This top plate of a rack console's keyboard drawer is also its palm rest: hands press 100 N at the front edge. With the drawer 38 mm out, measure from centre plane (x), rack face (y, rearward) and frame underside (z); its top is z=16.

The pan below has walls up to z=15 at y=-37.5 and 309, sides inside x=±205.8, and screws rising at y=-28 (x=0, ±100, ±190), 45 (-160, -100, 15, 110), 198 (0, ±85), 265 (0, ±120); M3 slide screws enter sideways at z=10, y=-16, 100, 172. A moulded nose beneath is 437 wide, bowed from y=-64 to -90, with a 138 wide recess back to -75; its four screws rise at x=±100, y=-57 and x=±208, y=-51.

Openings serve a 344 x 128 keyboard (y=123.5), a 72 x 66 touchpad frame (-47/6), twelve keys (x=72–132 by 15, and 152) and sixteen lamps (x=-149 to -37 by 16), both at y=224, 238, under a 344 x 48 key film glued on top at y=231. Hinges fill x=±202.8–205.8, to z=13.5 from y=244 and higher from the housing at y=282; leads rise at the rear wall, x=-180 to -158. 3,000 yearly.

The front edge overhangs the pan's wall by 50 mm, so 100 N there bends the plate by 5,000 N mm. If two hands spread this over about 400 mm of width, 1 mm steel sees 5,000 / (400/6) = 75 MPa. That is acceptable for DC01, but needs a load test.

Behind the wall the plate wants to lift. The first screw row is only 9.5 mm back and pulls down with 100 x 50 / 9.5 = 530 N, which is why it has five screws. All fifteen, and the nose's four, enter posts welded to the underside, so no heads show on top.

Side flanges reach down to z = 3.5 and carry clinch nuts for the slide screws. They stop at y = 242, ahead of the hinges, and from y = 282 the plate passes between these. Keyboard and touchpad openings have 0.5 and 0.3 mm clearance a side. Keys get 12 mm holes and lamps 4 mm ones, with steel left between them as backing. It is laser cut, rounded along the front, folded, welded, then powder coated. A square laser-cut edge could hurt the hands that press there, so the front edge's upper corner is rounded to R0.5, half the sheet's thickness, while the blank is still flat.

The model, in FreeCAD:

```python
"""Deck."""

import math

import FreeCAD as App
import Part
from FreeCAD import Vector

T = 1.0
GAP = 0.3  # a side between nested shells, for their powder and the brake's scatter
NUT_HOLE = 4.2
FLOOR = 1  # the pan's underside keeps clear of the unit below
CHANNEL_X = 219.5
SLIDE_H = 20
SLIDE_W = 12.7
SLIDE_Z = SLIDE_H / 2
DECK_SCREW_YS = (-16, 100, 172)
HINGE_SCREW_YS = (250, 302)
TRAY_X, TRAY_Y0, TRAY_Y1 = CHANNEL_X - SLIDE_W, -34, 309
INNER_X = TRAY_X - T
DECK_Z = 16
FRONT_W, ARCH_RISE = 437, 26  # the nose's width and bow
ARCH_R = (FRONT_W**2 / 4 + ARCH_RISE**2) / (2 * ARCH_RISE)
NOSE_Y = -38
NOSE_END = 26
RECESS_W = 138
RECESS_Y = -75
EDGE_R = 0.5  # the front edge's upper corner, where the hands press
KEYBOARD = (344, 128)
KEYBOARD_Y = 123.5
PAD_AT = (-47, 6)
PAD_WINDOW = (72, 66)
PORT_Y = 231
PORT_KEYS = [(x, y) for y in (7, -7) for x in (*(72 + 15 * i for i in range(5)), 152)]
LAMP_X = -93
LAMPS = [(LAMP_X + 16 * (i - 3.5), y) for y in (7, -7) for i in range(8)]  # selected and on line
HINGE_Y = 296
HINGE_T = 3
FOOT_Y = HINGE_SCREW_YS[0] - 6  # the hinges' feet reach so far under the deck
HOUSING_Y0 = HINGE_Y - 14
LOOM_NOTCH = (-180, -158)


def panel(width, y0, y1):
    return Part.makeBox(width, y1 - y0, T, Vector(-width / 2, y0, DECK_Z - T))


def disc(x, y, r):
    return Part.makeCylinder(r, T, Vector(x, y, DECK_Z - T))


def upright_edges(shape):
    return [e for e in shape.Edges if e.BoundBox.ZLength > T / 2]


def window(x, y, width, height, r):
    box = Part.makeBox(width, height, T, Vector(x - width / 2, y - height / 2, DECK_Z - T))
    return box.makeFillet(r, upright_edges(box))


def flange(x, y0, y1, height, t=T):
    """A square bend and its leg, down from the deck's top. Its outside corner lies at x, from y0 to y1."""
    bend_x, bend_z = x - 2 * t, DECK_Z - 2 * t
    c = math.sqrt(0.5)
    outer_top = Vector(bend_x, y0, DECK_Z)
    outer_mid = Vector(bend_x + 2 * t * c, y0, bend_z + 2 * t * c)
    outer_end = Vector(x, y0, bend_z)
    outer_foot = Vector(x, y0, DECK_Z - height)
    inner_foot = Vector(x - t, y0, DECK_Z - height)
    inner_end = Vector(x - t, y0, bend_z)
    inner_mid = Vector(bend_x + t * c, y0, bend_z + t * c)
    inner_top = Vector(bend_x, y0, DECK_Z - t)
    profile = Part.Wire([
        Part.Arc(outer_top, outer_mid, outer_end).toShape(),
        Part.makeLine(outer_end, outer_foot),
        Part.makeLine(outer_foot, inner_foot),
        Part.makeLine(inner_foot, inner_end),
        Part.Arc(inner_end, inner_mid, inner_top).toShape(),
        Part.makeLine(inner_top, outer_top),
    ])
    return Part.Face(profile).extrude(Vector(0, y1 - y0, 0))


def nose(r=2.5):
    """The bowed front over the moulded nose, with its recess for the fingers."""
    edge = NOSE_Y - NOSE_END - ARCH_RISE + (RECESS_W / 2) ** 2 / (2 * ARCH_R)
    radius = (RECESS_W**2 / 4 + (RECESS_Y - edge) ** 2) / (2 * (RECESS_Y - edge))
    recess = disc(0, RECESS_Y - radius, radius)
    z = DECK_Z - T
    rear_left = Vector(-FRONT_W / 2, NOSE_Y, z)
    rear_right = Vector(FRONT_W / 2, NOSE_Y, z)
    front_right = Vector(FRONT_W / 2, NOSE_Y - NOSE_END, z)
    front_mid = Vector(0, NOSE_Y - NOSE_END - ARCH_RISE, z)
    front_left = Vector(-FRONT_W / 2, NOSE_Y - NOSE_END, z)
    outline = Part.Wire([
        Part.makeLine(rear_left, rear_right),
        Part.makeLine(rear_right, front_right),
        Part.Arc(front_right, front_mid, front_left).toShape(),
        Part.makeLine(front_left, rear_left),
    ])
    body = Part.Face(outline).extrude(Vector(0, 0, T)).cut(recess)
    body = body.makeFillet(r, upright_edges(body))
    top_edges = [e for e in body.Edges if e.BoundBox.ZMin > DECK_Z - T / 2]
    return body.makeFillet(EDGE_R, top_edges)


side = INNER_X - GAP
half = side - 2 * T

leg = flange(side, TRAY_Y0, FOOT_Y - 2, DECK_Z - FLOOR - 2.5)

deck = nose().multiFuse([
    panel(2 * half, NOSE_Y - 2 * EDGE_R, HOUSING_Y0),  # laps the nose's rounded rear edge, so that no groove is left
    panel(2 * (INNER_X - HINGE_T) - 1, NOSE_Y, TRAY_Y1 - 0.3),  # between the hinges, on the pan's rear wall
    panel(2 * INNER_X - 1, FOOT_Y, HOUSING_Y0),  # over their feet
    leg,
    leg.mirror(Vector(0, 0, 0), Vector(1, 0, 0)),
]).removeSplitter()

openings = [
    window(sum(LOOM_NOTCH) / 2, TRAY_Y1, LOOM_NOTCH[1] - LOOM_NOTCH[0], 20, 3),
    window(0, KEYBOARD_Y, KEYBOARD[0] + 1, KEYBOARD[1] + 1, 1.5),
    window(*PAD_AT, PAD_WINDOW[0] + 0.6, PAD_WINDOW[1] + 0.6, 2),
]
openings += [disc(x, PORT_Y + y, 6) for x, y in PORT_KEYS]
openings += [disc(x, PORT_Y + y, 2) for x, y in LAMPS]

deck_screws = [
    Part.makeCylinder(NUT_HOLE / 2, 2 * TRAY_X, Vector(-TRAY_X, y, SLIDE_Z), Vector(1, 0, 0))
    for y in DECK_SCREW_YS
]
result = deck.cut(openings + deck_screws).removeSplitter()
Part.show(result)
```
